Two screws, driven from inside, hold the handle on the round lid of a benchtop UV unit. The lid's wall slants across each screw, so the screw head needs a square seat.

- **Wall:** 2 mm aluminium, 219 mm inside radius. The screws run horizontally, 57 mm either side of the lid's fore-and-aft centre plane and parallel to it, through 4.5 mm holes.
- **Crown:** from 0.5 mm above the screw axis, the wall curves inward at 18 mm inside radius.
- **Screw:** M4 x 16, with a 7 mm cap head. The handle's thread starts at the wall's outer face and is 10 mm deep; at least 6 mm must engage.
- **Load:** lifting at one end of the handle pulls its screw with up to 1475 N (25 N × 29.5 mm / 0.5 mm), as the handle's end can pivot on the wall where the crown's curve begins.
- **Room:** a flat ledge lies 9.4 mm below the axis.
- **Surroundings:** nitrogen and stray 365 nm light.
- One part must serve both sides; 120 a year.

At 57 mm off centre, the wall stands asin(57 / 219) = 15 degrees from square to the screw. A 7 mm head laid straight on it would touch at one edge and bend the screw. The spacer is therefore a short tube with one end cut at 15 degrees for the wall and the other square for the head.

It is sawn from 6061-T6 tube, 8 mm outside and 5 mm bore, so two cuts shape it. The head bears on 18.8 mm², so lifting adds at most 1475 / 18.8 = 78 MPa to the pressure from tightening. 6061-T6 yields at 240 MPa or more, which leaves 162 MPa, or about 3 kN, for tightening. Aluminium also stands the UV.

The length is 6 mm on the axis. With about 2 mm of wall, that leaves nearly 8 mm of screw in the handle. Without a spacer, 14 mm would enter a 10 mm thread.

The round outside lets the same part fit left or right. It also lets the fitter turn the spacer about 10 degrees, which leans the bevel toward the crown's curve, so that it bears above and below the screw.

The part in build123d (millimetres):

```python
"""Bevel spacer."""

from build123d import *

WEDGE_D = 8
WEDGE_BORE = 5
WEDGE_L = 6
WEDGE_ANGLE = 15


def turned(*profile):
    """A solid of revolution about Z from (radius, z) corners."""
    with BuildPart() as p:
        with BuildSketch(Plane.XZ):
            Polygon(*profile, align=None)
        revolve()
    return p.part


def ring(inner, outer, z0, z1):
    return turned((inner, z0), (outer, z0), (outer, z1), (inner, z1))


with BuildPart() as p:
    add(ring(WEDGE_BORE / 2, WEDGE_D / 2, -WEDGE_L, WEDGE_L))
    split(bisect_by=Plane.XY.rotated((0, -WEDGE_ANGLE, 0)))

result = p.part
```
